Under each wing of a drone, an opening of 46.6 x 62.6 mm with 3.5 mm corners gives access to a control servo, and this part closes it against grass and spray while the servo's arm works through it. Measured from the opening's centre (x forward, y outward, z up from the part's inner face), four posts with 1.8 mm pilot holes stand on a 39 x 55 mm grid at z 0; the arm turns about an axis along y at x -8, z 6.2, lies in the plane y 22, is 2 mm thick and up to 6 mm wide, and swings from 36 degrees back to 56 degrees forward of straight down. It carries only air load, must come off for servo changes in the field, and is made 600 times a year.

A flat lid with hardly any load can be cut straight from sheet, so I take 1 mm ABS and a laser. The outline is 46 x 62 mm, which leaves 0.3 mm all round in the opening. Four 2.6 mm holes take 2.2 mm tapping screws.

The arm decides the slot. At the lid's outer face, 7.2 mm under the axis, the arm's edge reaches 7.2 x tan 56 + 3 / cos 56 = 16 mm forward and 7.2 x tan 36 + 3 / cos 36 = 9 mm back. The slot is 29 mm long and centred 4 mm ahead of the axis, so it reaches 18.5 forward and 10.5 back. Centred on the axis, the same slot would foul the arm at full forward swing. Its width of 4 mm leaves 1 mm on each side of the arm and keeps the opening small.

Turned over, the same piece fits the other wing.

CAD program (CadQuery, mm):

```python
"""Servo cover. Its origin is the middle of its thickness, 0.5 under the inner face."""

import cadquery as cq

HORN_Y = 369
SERVO_X = -70
SERVO_OFFSET = 8
SERVO_BAY = (46, 62)
SERVO_BAY_AT = (SERVO_X + SERVO_OFFSET, 347)
COVER_SCREWS = (39, 55)
COVER_THICK = 1
ARM_SLOT = (29, 4)
ARM_SLOT_AHEAD = 4
CLEAR = {2: 2.4, 2.2: 2.6, 2.5: 2.9, 3: 3.4}

cover = (
    cq.Workplane("XY")
    .box(*SERVO_BAY, COVER_THICK)
    .edges("|Z")
    .fillet(3.5)
)
screw_holes = (
    cq.Workplane("XY")
    .rarray(*COVER_SCREWS, 2, 2)
    .circle(CLEAR[2.2] / 2)
    .extrude(COVER_THICK, both=True)
)
arm_slot = (
    cq.Workplane("XY")
    .center(ARM_SLOT_AHEAD - SERVO_OFFSET, HORN_Y - SERVO_BAY_AT[1])
    .slot2D(*ARM_SLOT)
    .extrude(COVER_THICK, both=True)
)

result = cover.cut(screw_holes).cut(arm_slot)
```
